Positions here count outward from the centre of a robot's wrist. A reducer's output ring ends at 88 mm, with an 84 mm recess 6 mm deep and twelve M5 threads on a 100 mm circle. This piece ties it to the forearm, whose 110 mm bore runs from 91 to 102 mm and opens into a 135 mm recess with twelve M5 threads on 121 mm. It also carries the reducer's 20 mm input shaft in a 20 × 42 × 12 mm bearing that starts at 87 mm, and keeps grease from a belt pulley that starts at 112 mm. The joint's torque peaks at 459 N m. The belt transmits up to 250 N, and the shaft thrusts outward with up to 288 N. Make 150 a year.

Everything here is round and concentric, so the hub is turned from 6061-T6. Both spigots and the seats of bearing and seal are cut in one chucking, which keeps the shaft in line with the reducer.

An 84 mm spigot centres it on the ring and a 109.9 mm body in the forearm. The 134 mm flange, 9 mm thick, ends at 111 mm, 1 mm short of the pulley. Twelve M5 screws go through to the ring: at 8 kN each they hold 12 × 8 × 0.15 × 50 = 720 N m by friction, against 459. Twelve more hold the flange.

The bearing goes in from the reducer's side against a shoulder at 99 mm, which takes the outward thrust. Beyond it a 35 mm seat holds a lip seal. Two M5 ports let grease in and air out.

The part in FreeCAD (millimetres):

```python
"""Wrist hub."""

import math
import FreeCAD as App
import Part
from FreeCAD import Vector

FIT, WIDE_FIT = 0.04, 0.1  # off the diameter of a spigot that slides into an H7 seat, and into one that is too wide for the boring head
BREAK = 0.5  # chamfer on turned and dressed edges
CLEARANCE = {3: 3.4, 4: 4.5, 5: 5.5, 6: 6.6, 8: 9, 10: 11, 12: 13.5}
COUNTERBORE = {4: 8, 5: 10, 6: 11, 8: 15, 10: 22, 12: 20}  # that for M10 takes a washer


def ring(pcd, count, start=0.0, at=(0, 0)):
    return [polar(pcd / 2, start + 360 * k / count, at) for k in range(count)]


def polar(r, angle, at=(0, 0)):
    return at[0] + r * math.cos(math.radians(angle)), at[1] + r * math.sin(math.radians(angle))


WAVE = {40: (170, 30, 140, 53, 156, 122), 32: (142, 26, 116, 44, 130, 100), 25: (110, 22, 89, 34, 100, 77)}
WAVE_RING_SPOTS = {size: ring(WAVE[size][5], count, 180 / count) for size, count in ((40, 12), (32, 12), (25, 8))}
WAVE_RECESS_D = {32: 84, 25: 64}
WAVE_RECESS = 6
PULLEY_BEARING = (20, 42, 12)
FORK_GAP = {-1: 91, 1: 81}
FORK_FLOOR = {-1: 102, 1: 94}
HUB_D, HUB_FLANGE_D = 110, 134
HUB_TAP_SPOTS = ring(121, 12)
WRIST_HALF = {side: gap - 3 for side, gap in FORK_GAP.items()}
HUB_FACE, PULLEY_BEARING_END, SEAL_5 = FORK_FLOOR[-1] + 9, FORK_FLOOR[-1] - 3, (PULLEY_BEARING[0], 35, 7)
# (diameter, up to which z) outside and inside
HUB_START = WRIST_HALF[-1] - WAVE_RECESS + 0.5
HUB_OUTSIDE = [(WAVE_RECESS_D[32] - FIT, WRIST_HALF[-1]), (HUB_D - WIDE_FIT, FORK_FLOOR[-1]), (HUB_FLANGE_D, HUB_FACE)]
HUB_INSIDE = [(PULLEY_BEARING[1], PULLEY_BEARING_END), (SEAL_5[1], HUB_FACE - 4), (24, HUB_FACE)]
HUB_GREASE_SPOTS = [polar(28, a) for a in (-45, 45)]  # inlet and vent of the reducer


def steps(start, rows, side):
    """One side of a turned piece as (radius, z), rising in z, with its edges broken. side: 1 outside, -1 inside."""
    line, z = [], start
    for k, (d, end) in enumerate(rows):
        for level, inward, neighbour in ((z, 1, k - 1), (end, -1, k + 1)):
            exposed = not 0 <= neighbour < len(rows) or side * (d - rows[neighbour][0]) > 2 * BREAK
            line += [(d / 2 - side * BREAK, level), (d / 2, level + inward * BREAK)][::inward] if exposed else [(d / 2, level)]
        z = end
    return line


def turn(start, outside, inside):
    profile = steps(start, outside, 1) + steps(start, inside, -1)[::-1]
    points = [Vector(r, 0, z) for r, z in profile]
    face = Part.Face(Part.makePolygon(points + points[:1]))
    return face.revolve(Vector(0, 0, 0), Vector(0, 0, 1), 360)


def drill(shape, spots, d, bottom):
    """Drills from above the hub's face down to bottom."""
    return shape.cut([Part.makeCylinder(d / 2, HUB_FACE + 1 - bottom, Vector(x, y, bottom)) for x, y in spots])


hub = turn(HUB_START, HUB_OUTSIDE, HUB_INSIDE)

for spots, level in ((WAVE_RING_SPOTS[32], WRIST_HALF[-1]), (HUB_TAP_SPOTS, FORK_FLOOR[-1])):
    hub = drill(hub, spots, COUNTERBORE[5], HUB_FACE - 5.5)
    hub = drill(hub, spots, CLEARANCE[5], level - 1)

hub = drill(hub, HUB_GREASE_SPOTS, 5, HUB_FACE - 8)
hub = drill(hub, HUB_GREASE_SPOTS, 4.2, HUB_START - 1)

result = hub.removeSplitter()
Part.show(result)
```
